Please design the ring that centres a geared motor in the machine's plate and holds its shaft seal. The motor's mounting face is zero, forward positive.

The plate is bored 24 H7 and at least 5 mm thick. Customers refit motors, so the centring face must stay clean and true without paint. The aluminium flange behind has a 22 mm bore, 2.5 mm deep. The seal is a standard 10 x 17 x 3 lip seal and must not be able to creep out forward. The shaft is 10 mm across, with a shoulder of 19.5 mm diameter that ends 1.55 mm behind the face and turns with it. Grease stands behind the seal. The shaft's side load goes through the bearings and not through this ring. The yearly need is 3,000.

Bare, refitted often and accurate: that points to stainless 303, turned, with the seat and the pilot ground. It needs no coating that would spoil the fit.

The rear seat is 22.05 mm, so it presses into the flange by 0.05 mm, and the step up to 24 mm stops it on the mounting face. The pilot is 24 h7 and 3 mm high, inside the plate's thickness, with a 0.4 mm chamfer to lead it in.

The seal's 17 mm pocket opens to the rear. In front a lip 1 mm thick, bored 10.6 mm, closes it, so pressure from the grease pushes the seal against metal. The seal goes in before the ring is pressed home.

Behind the pocket the bore widens to 20.2 mm, which gives the shaft's shoulder 0.35 mm all round and about 0.5 mm in front. The wall there is still 0.9 mm.

The part in FreeCAD (millimetres):

```python
"""Pilot ring. Pressed into the flange (face at z = 0); it centres the unit, carries the lip seal, and is recessed for the shaft's shoulder."""

import FreeCAD as App
import Part
from FreeCAD import Vector

REAR_LENGTH, STACK_LENGTH, FRONT_LENGTH, RING_LENGTH = 13.5, 15, 10.5, 18.5
NECK_LENGTH = 23
FLANGE_LENGTH = 8.5
PILOT_D, PILOT_HEIGHT = 24, 3  # mounting pilot, 24 h7
SHAFT_D = 10
LEAD_IN = 0.4
X_STACK = REAR_LENGTH
X_FRONT = X_STACK + STACK_LENGTH
X_GEAR = X_FRONT + FRONT_LENGTH
X_NECK = X_GEAR + RING_LENGTH
X_FLANGE = X_NECK + NECK_LENGTH
X_FACE = X_FLANGE + FLANGE_LENGTH
PILOT_SEAT_D, PILOT_SEAT_LENGTH, PILOT_GRIP, PILOT_RECESS_D = 22, 2.5, 0.05, 20.2
LIP_SEAL, PILOT_LIP, PILOT_BORE = (SHAFT_D, 17, 3), 1, 10.6
X_SEAL = X_FACE + PILOT_HEIGHT - PILOT_LIP - LIP_SEAL[2]


def half_section(points):
    """The (r, z) outline of a turned piece."""
    corners = [Vector(x, 0, z) for x, z in points]
    return Part.Face(Part.makePolygon(corners + corners[:1]))


SEAL_FROM = X_SEAL - X_FACE

seat, r, seal, recess = (PILOT_SEAT_D + PILOT_GRIP) / 2, PILOT_D / 2, LIP_SEAL[1] / 2, PILOT_RECESS_D / 2
ring = half_section([(recess, -PILOT_SEAT_LENGTH), (seat - LEAD_IN, -PILOT_SEAT_LENGTH), (seat, LEAD_IN - PILOT_SEAT_LENGTH), (seat, 0), (r, 0),
                     (r, PILOT_HEIGHT - LEAD_IN), (r - LEAD_IN, PILOT_HEIGHT), (PILOT_BORE / 2, PILOT_HEIGHT), (PILOT_BORE / 2, PILOT_HEIGHT - PILOT_LIP),
                     (seal, PILOT_HEIGHT - PILOT_LIP), (seal, SEAL_FROM + LEAD_IN), (seal + LEAD_IN, SEAL_FROM), (recess, SEAL_FROM)]).revolve(Vector(0, 0, 0), Vector(0, 0, 1), 360)

result = ring
Part.show(result)
```
